Please design the plate that ties a small radio-controlled rover together and carries its boards and 0.3 kg of experiments. We need 20 a year, for dry outdoor use. x runs rearward from the front axle, y from the centreline.

Supports below: front frame from x = 34, with M4 screws at (68, ±41); motor brackets with flanges out to y = ±86 and M4 screws at (217, ±75) and (274, ±75); a battery cradle that the plate closes, ending at x = 306, with M3 screws at (224, ±26) and (299, ±26). Board spacers take M3 screws at (208.1, -7.2), (238.6, -12.3), (290.6, -7.2), (208, -45), (209, 10), (209, 62), (296, 10) and (296, 62).

Nine wires rise around (202, 39); their largest plug is 10.4 x 14.5 mm end-on. In a fall each bracket bends the plate with 4.7 N m. Members lay bare circuit boards on it.

Bare boards will lie on this plate, so it should insulate. I take 3 mm acrylic and laser-cut outline and holes in one go, which needs no tooling for 20 a year.

The outline follows the supports. It starts at x = 29, 5 mm ahead of the front frame, ends at 309, just past the cradle, and is 172 mm wide, flush with the brackets' flanges. That makes 280 x 172 mm and 170 g. M4 screws get 4.5 mm holes and M3 screws 3.4 mm, so that the supports needn't match exactly.

The wires pass through a round-ended slot of 34 x 12 mm lying across the deck. It lets the largest plug through end-on, so the loom can be finished on the bench.

The fall is the weak point. About 100 mm of plate shares each bracket's moment: 4,700 / (100 x 3² / 6) = 31 MPa, perhaps double at a hole. Acrylic breaks near 70 MPa, so a drop test must confirm it.

The part in CadQuery (millimetres):

```python
"""Deck."""

import cadquery as cq

LEFT, RIGHT = -1, 1
SIDES = (LEFT, RIGHT)
M3_CLEAR = 3.4
M4_CLEAR = 4.5
DECK_FRONT, DECK_L, DECK_W, DECK_T, DECK_CORNER = 29, 280, 172, 3, 1.5
POST_X = 68
POST_Y = 41
BRACKET_BOLTS_X, BRACKET_BOLT_Y = (217, 274), 75
WIRE_SLOT_AT, WIRE_SLOT_L, WIRE_SLOT_W = (202, 39), 34, 12  # lets the plugs through
CONTROLLER_AT = (304.6, -4.7)
CONTROLLER_BOLTS = [(96.52, 2.54), (66.04, 7.62), (13.97, 2.54)]
CONTROLLER_REST = (208, -45)  # on the deck: a spacer that it lies on
STACK_HOLES = [(x, y) for x in (209, 296) for y in (10, 62)]
CRADLE_BOLTS = [(x, y) for x in (224, 299) for y in (-26, 26)]
SPACERS = [*((CONTROLLER_AT[0] - x, CONTROLLER_AT[1] - y) for x, y in CONTROLLER_BOLTS), CONTROLLER_REST, *STACK_HOLES]
DECK_BOLTS = [(x, side * y) for side in SIDES for x, y in ((POST_X, POST_Y), *((x, BRACKET_BOLT_Y) for x in BRACKET_BOLTS_X))]

deck = (
    cq.Workplane("XY")
    .box(DECK_L, DECK_W, DECK_T, centered=(True, True, False))
    .translate((DECK_FRONT + DECK_L / 2, 0, 0))
    .edges("|Z")
    .fillet(DECK_CORNER)
    .faces(">Z")
    .workplane(origin=(0, 0, DECK_T))
    .pushPoints(DECK_BOLTS)
    .hole(M4_CLEAR)
    .pushPoints(SPACERS + CRADLE_BOLTS)
    .hole(M3_CLEAR)
    .pushPoints([WIRE_SLOT_AT])
    .slot2D(WIRE_SLOT_L, WIRE_SLOT_W, 90)
    .cutThruAll()
)

result = deck
```
